This roller holds up the top run of a mower's rubber track and keeps it in line.

- The track's inner surface runs 30 mm from the roller's axis, at up to 1.6 m/s.
- Two rows of guide horns, 20 mm high, pass on either side of the roller with 34 mm between them.
- Midway between the horns the track has a row of drive holes, 24 mm wide and 56 mm long, one every 72 mm. They pass over the roller, which must bridge them.
- It turns on two sealed 6001 bearings (12 × 28 × 8 mm). Their inner faces stand 16 mm apart, against shoulders on a 15 mm axle.
- Load: 70 N, with side pushes from the horns when the mower works across a bank.
- Mud, water and grit; no lubrication on site.
- 400 pieces a year are needed.

At 70 N strength doesn't matter. Rust and wear against rubber do, so I turn the roller from PA6 rod. A mould would not pay at 400 a year.

It is 60 mm in diameter and 32 wide, which leaves 1 mm to the horns on each side: close enough to steer the track, with room for nylon that swells when wet. The edges have 2 mm chamfers, so a horn that arrives off line slides past. They leave 28 mm of flat tread, which overlaps a drive hole by 2 mm on each side, or by 1 mm on one side when the track lies hard against the roller, so the chamfers mustn't grow.

Each end has a bearing seat 8 mm deep and 27.8 mm in diameter, 0.2 under the bearing, because nylon gives. Between them a 23 mm bore leaves a 2.4 mm shoulder for each outer ring and clears the axle by 4 mm all round. If the fit eases with water or heat, the roller is still captive between its two bearings.

The model, in FreeCAD:

```python
"""Carrier roller."""

import FreeCAD as App
import Part
from FreeCAD import Vector

CARRIER_R, CARRIER_W = 30, 32
SMALL_BEARING = (12, 17.1, 28, 8)
CARRIER_BORE = 23
TIGHT_IN_NYLON = 0.2


def turned(*profile):
    """The half section (radius, z) of a round piece."""
    points = [Vector(r, 0, z) for r, z in profile]
    section = Part.Face(Part.makePolygon(points + points[:1]))
    return section.revolve(Vector(0, 0, 0), Vector(0, 0, 1), 360)


def wheel_bore(width, bearing, through, tight):
    """The inner side of a wheel's half section: a bearing seat at each end."""
    seat, half = (bearing[2] - tight) / 2, width / 2
    upper = [(seat + 0.6, half), (seat, half - 0.6), (seat, half - bearing[3]), (through / 2, half - bearing[3])]
    return upper + [(r, -z) for r, z in upper[::-1]]


half = CARRIER_W / 2
roller = turned((CARRIER_R - 2, -half), (CARRIER_R, 2 - half), (CARRIER_R, half - 2), (CARRIER_R - 2, half),
                *wheel_bore(CARRIER_W, SMALL_BEARING, CARRIER_BORE, TIGHT_IN_NYLON))

result = roller
Part.show(result)
```
